- In the backing line of a turbo pump, the pipe has to step down to a smaller valve on the same axis.
- Pump side: stainless tube, 44 outside and 40 inside, butt welded. The tube will be cut to suit.
- Valve side: a KF25 joint with clamp and centring ring. Flange 40 across, recess 26.2 x 2.5, rim 3, back sloping at 15 degrees, bore 24.
- Length available: 60.
- Carries part of a 1 kg valve, and someone may lean on it: 10 N m.
- Vacuum inside, at pressures where a sudden step costs flow.
- Make 40 a year. The seal face must be free of scratches.

Flange, cone and tube end can be one turned piece, so I make it so: it saves a weld and keeps the seal face away from the heat of the one that remains. It is cut from 304 hollow bar and is 45 long.

From the flange a neck of 28 outside and 24 inside runs to 20, well past the clamp. Between 20 and 38 it widens to 44 outside and 40 inside, a slope of about 24 degrees, which spares the gas a square step. The last 7 are straight, with the same 2 mm wall as the tube, so the two edges match and melt evenly.

The neck is the weakest place. Its section modulus is about 990 mm³, so 10 N m gives 10 MPa.

The model, in build123d:

```python
"""Foreline reducer."""

import math
from build123d import *

KF25 = (40, 26.2, 28, 24)
KF40 = (55, 41.2, 44, 40)
KF_RECESS = 2.5
REDUCER_L = 45


def turn(*outline, mode=Mode.ADD):
    """Revolves an outline of (radius, z) or (radius, z, fillet) about the z axis."""
    with BuildSketch(Plane.XZ) as section:
        with BuildLine():
            Polyline(*[point[:2] for point in outline], close=True)
        make_face()
        for r, z, radius in (point for point in outline if len(point) > 2):
            fillet(section.vertices().sort_by_distance((r, z, 0))[0], radius)
    revolve(section.sketch, Axis.Z, mode=mode)


def turned(*outline):
    with BuildPart() as piece:
        turn(*outline)
    return piece.part


def kf_face(size):
    """A KF flange from its recess round to the root of its 15 degree back; the face lies on z = 0 and looks down."""
    outside, recess, tube, _ = size
    back = 3 + (outside - tube) / 2 * math.tan(math.radians(15))
    return [(recess / 2, KF_RECESS), (recess / 2, 0), (outside / 2, 0), (outside / 2, 3), (tube / 2, back)]


result = turned((12, KF_RECESS), *kf_face(KF25), (14, 20), (KF40[2] / 2, 38), (KF40[2] / 2, REDUCER_L), (KF40[3] / 2, REDUCER_L), (KF40[3] / 2, 38), (12, 20))
```
